Datum: top of the steel drive collar, on the axis.
- **Use:** turns a valve by 90 degrees; a strong hand gives 3 N m. 6,000 a year.
- **Drive:** a 9 mm tang with flats 6 mm apart, 10.2 high, tapped M3 in its top.
- **Lock slide:** a blade 8.6 x 1.5 mm, its outer face 12.1 from the axis. Raised, its 7 mm padlock hole spans 16.2 to 23.2. It drops at least 6.9 before the valve turns, and then no 3 mm shackle may enter.
- **Its spring:** 4.5 mm across, 7.5 from the axis, up to 13; a lug above it reaches 14.5.
- **Retention:** a 2 mm pin through the slide's slot, at 2.4, keeps the handle on if the screw is lost.
- **Below:** a fixed sleeve at -0.1, with a legend outside radius 10 that must be seen from above. The slide swings in a pocket in the sleeve, open to its 20 mm bore and reaching 13.1 from the axis. At either end of the turn this pocket reaches 4.15 past the axis, away from the slide, under one window; it is to stay hidden.
- **Room:** 29.2 mm square.
- **Heat:** 120 °C bake.

A grip with a deep socket, a slot and windows is one moulding. PA6-GF30 stands the bake and the torque.

- **Height:** 15.8 mm, so the top is at 16.0. With the slide down 6.9, only 0.3 mm of its hole shows.
- **Socket:** 10 mm deep, 0.3 mm over the tang at its mouth. At 3 N m each flat takes about 670 N on 33 mm², or 20 MPa on average.
- **Screw:** its washer sits in a well, on a 1.8 mm floor above the tang.
- **Grip:** 12.9 mm wide in the middle and 10.8 at the ends, on a disc 28.6 across and 5.5 high.
- **Windows:** two curved slots show the legend. Sills 1.2 mm thick at their feet hide the pocket and what lies further in.
- **Moulding:** cored from below with 0.5 degrees of draft and most walls near 1.8 mm. They thin to about 1 mm beside the slide's slot, and the disc is about 4 mm thick between socket and windows, so the first shots are to be checked there for fill and sink. Two ribs guide the spring. The cross hole for the pin is drilled afterwards, which saves a side core.

The model, in build123d:

```python
"""Handle. z = 0 is its underside, 0.2 above the top of the drive collar."""

from math import radians, tan
from build123d import *

OUTER_D = 28.6  # handle, and the sleeve below it
PLAY = 0.3
DRAFT = 0.5
BONNET_D = 20
TANG_D = 9
TANG_AF = 6
DISC_H, HANDLE_H, HANDLE_EDGE = 5.5, 15.8, 0.5
GRIP_W, GRIP_END_W, GRIP_CORNER = 13.1, 10.8, 1
WINDOW_R, WINDOW_W, WINDOW_START, WINDOW_ARC = 10.7, 4, 6, 36
SILL_T, SILL_Y = 1.2, 4.3
PIN_D = 2
PIN_L = 4
PIN_Z = 2.2
WALL, RIB, SOCKET_H, SCREW_SEAT_Z, SCREW_WELL_D = 1.8, 1, 10, 11.8, 7.5
SLIDE_W = 8.6
SLIDE_T = 1.5
SLIDE_Y = -12.1
SPRING_D = 4.5
SPRING_Y = -7.5
SCREW_CLEAR = 3.4


def mirrored(side):
    """A symmetric outline from the corners of its right side."""
    return [*side, *[(-x, y) for x, y in reversed(side)]]


def drafted(outline, height, angle=DRAFT):
    """A sketch raised along z, its walls leaning in by the mould's draft."""
    prisms = [Solid.extrude(face, (0, 0, height)) for face in outline.sketch.faces()]
    base = Plane.XY.offset(outline.sketch.center().Z)
    return [prism.draft(prism.faces().filter_by(Plane.XY, reverse=True), base, angle) for prism in prisms]


def handle_hollows():
    # Cored out of the handle from below
    roof, mouth = HANDLE_H - WALL, PLAY + 2 * HANDLE_H * tan(radians(DRAFT))
    with BuildPart() as hollows:
        # Socket for the collar's tang
        with BuildSketch() as socket:
            Circle((TANG_D + PLAY) / 2)
            Rectangle(OUTER_D, TANG_AF + PLAY, mode=Mode.INTERSECT)
        add(drafted(socket, SOCKET_H))
        # Slot for the lock slide
        with BuildSketch() as slot, Locations((0, SLIDE_Y + SLIDE_T / 2)):
            Rectangle(SLIDE_W + mouth, SLIDE_T + mouth)
        add(drafted(slot, HANDLE_H))
        # Spring chamber with two guide ribs
        with BuildSketch() as chamber:
            with Locations((0, SPRING_Y + (SPRING_D + mouth) / 2)):
                Rectangle(GRIP_END_W - 2 * WALL, SPRING_D + SLIDE_T, align=(Align.CENTER, Align.MAX))
            with Locations((0, SPRING_Y)), GridLocations(SPRING_D + mouth + WALL, 0, 2, 1):
                SlotOverall(WALL, RIB, mode=Mode.SUBTRACT)
            fillet(chamber.vertices().group_by(Axis.Y)[-1], HANDLE_EDGE)
        add(drafted(chamber, roof + 2 * PLAY))
        # Pockets that keep the walls even
        with BuildSketch() as rear:
            Circle(OUTER_D / 2 - WALL)
            with Locations((0, TANG_AF / 2 + WALL)):
                Rectangle(GRIP_END_W - 2 * WALL, OUTER_D, align=(Align.CENTER, Align.MIN), mode=Mode.INTERSECT)
            fillet(rear.vertices(), GRIP_CORNER)
        add(drafted(rear, roof))
        fillet(hollows.edges(Select.LAST).group_by(Axis.Z)[-1], HANDLE_EDGE)
        with BuildSketch() as front:
            Circle(OUTER_D / 2 - WALL)
            with Locations((0, -TANG_AF / 2)):
                Rectangle(OUTER_D, OUTER_D, align=(Align.CENTER, Align.MAX), mode=Mode.INTERSECT)
            Rectangle(SLIDE_W + 2 * WALL, OUTER_D, mode=Mode.SUBTRACT)
            fillet(front.vertices(), GRIP_CORNER)
        add(drafted(front, DISC_H - WALL))
        fillet(hollows.edges(Select.LAST).group_by(Axis.Z)[-1], HANDLE_EDGE)
    return hollows.part


drilled = True

hollows, reach = handle_hollows(), OUTER_D / 2
side = [(GRIP_END_W / 2, -reach), (GRIP_W / 2, 0), (GRIP_END_W / 2, reach)]
with BuildPart() as handle:
    # Disc with two status windows
    with BuildSketch() as disc:
        Circle(reach)
        for start in (WINDOW_START, 180 - WINDOW_START - WINDOW_ARC):
            with BuildLine():
                path = CenterArc((0, 0), WINDOW_R, start, WINDOW_ARC)
            SlotArc(path, WINDOW_W, mode=Mode.SUBTRACT)
    add(drafted(disc, DISC_H))
    fillet(handle.edges().group_by(Axis.Z)[-1], HANDLE_EDGE)
    # Sills at the windows' feet cover the lock's pocket and the collar: only the sleeve's face is seen
    with BuildSketch() as sills:
        Circle(reach - RIB)
        with Locations((0, SILL_Y)):
            Rectangle(OUTER_D, OUTER_D, align=(Align.CENTER, Align.MIN), mode=Mode.SUBTRACT)
        Circle(BONNET_D / 2)
    add(drafted(sills, SILL_T))
    # Grip
    with BuildSketch() as grip:
        Polygon(*mirrored(side), align=None)
        Circle(reach, mode=Mode.INTERSECT)
        fillet(grip.vertices().sort_by_distance((0, 0))[2:], GRIP_CORNER)
        fillet(grip.vertices().sort_by_distance((0, 0))[:2], OUTER_D)
    add(drafted(grip, HANDLE_H))
    fillet(handle.edges().group_by(Axis.Z)[-1], HANDLE_EDGE)
    add(hollows, mode=Mode.SUBTRACT)
    # Well for the handle screw
    with BuildSketch(Plane.XY.offset(SCREW_SEAT_Z)) as well:
        Circle(SCREW_WELL_D / 2)
    add(drafted(well, HANDLE_H, -DRAFT), mode=Mode.SUBTRACT)
    Hole(SCREW_CLEAR / 2)
    if drilled:
        with Locations(Plane((0, -reach, PIN_Z), z_dir=(0, -1, 0))):
            Hole(PIN_D / 2, PIN_L)

result = handle.part
```
